- On each pedal arm of a mini stepper, this part takes the pull of the rope that links the two pedals.
- Datum: the arm's pivot axis.
- A steel sleeve, 32 mm across, surrounds the axis. The arm is a steel box that runs back from it, with its underside 16 mm below the axis. The part lies against the arm's flat inner side.
- The rope's M6 bolt is parallel to the axis, 60 mm below it and 4 mm toward the toe.
- The rope pulls 1,700 N toward the heel, slanting 10° inward. Its line crosses the bolt 4.65 mm from this part's face.
- No yield at 1.5 times the pull.
- Needed: 200,000 a year, two per stepper.

The pull lies beside the part, so it twists it as well as bending it. A flat 4 mm plate has its middle 6.65 mm from the rope, which gives 1,700 × 6.65 = 11.3 N·m. At the upper edge of the bolt hole the plate is 34 mm wide, so the twist alone makes 3 × 11,300 / (34 × 4²) = 62 MPa of shear. With bending added, the estimate is about 134 MPa, still to be tested. S355 leaves ample margin at 1.5 times the load.

The plate is stamped in one stroke. A 16 mm radius notch fits it under the sleeve, and its upper edge runs back 55 mm and overlaps the arm's side by 11 mm, so it can be welded to both. From there it narrows to a round ear about the 6.4 mm hole.

The model, in FreeCAD:

```python
"""Rope plate."""

import FreeCAD as App
import Part
from FreeCAD import Vector
from math import hypot

SLEEVE_D = 32
ARM_H = 20
ARM_TOP = 4
ARM_UNDER = ARM_TOP - ARM_H
PLATE_T, PLATE_TOP, PLATE_EAR, ROPE_BOLT = 4, -5, 13, (4, -60)


def outline(corners, t):
    """A plate through corners (x, y, radius)."""
    points = [Vector(x, y, 0) for x, y, radius in corners]
    plate = Part.Face(Part.makePolygon(points + points[:1])).extrude(Vector(0, 0, t))
    for x, y, radius in corners:
        middle = Vector(x, y, t / 2)
        edges = [e for e in plate.Edges if e.CenterOfMass.distanceToPoint(middle) < 0.01]
        plate = plate.makeFillet(radius, edges)
    return plate


def hanging_plate(corners, hole_at, hole_d, t):
    """A flat plate that is notched to fit under the sleeve."""
    plate = outline(corners, t).cut(Part.makeCylinder(SLEEVE_D / 2, t))
    edges = []
    for e in plate.Edges:
        c = e.CenterOfMass
        if abs(c.z - t / 2) < 0.01 and abs(hypot(c.x, c.y) - SLEEVE_D / 2) < 0.01:
            edges.append(e)
    plate = plate.makeFillet(1, edges)
    return plate.cut(Part.makeCylinder(hole_d / 2, t, Vector(*hole_at, 0)))


(y, z), ear = ROPE_BOLT, PLATE_EAR

result = hanging_plate(
    [
        (y + ear, PLATE_TOP, 3),
        (-55, PLATE_TOP, 3),
        (-55, ARM_UNDER, 5),
        (y - 6, z - ear, ear),
        (y + ear, z - ear, ear),
    ],
    ROPE_BOLT,
    6.4,
    PLATE_T,
)
Part.show(result)
```
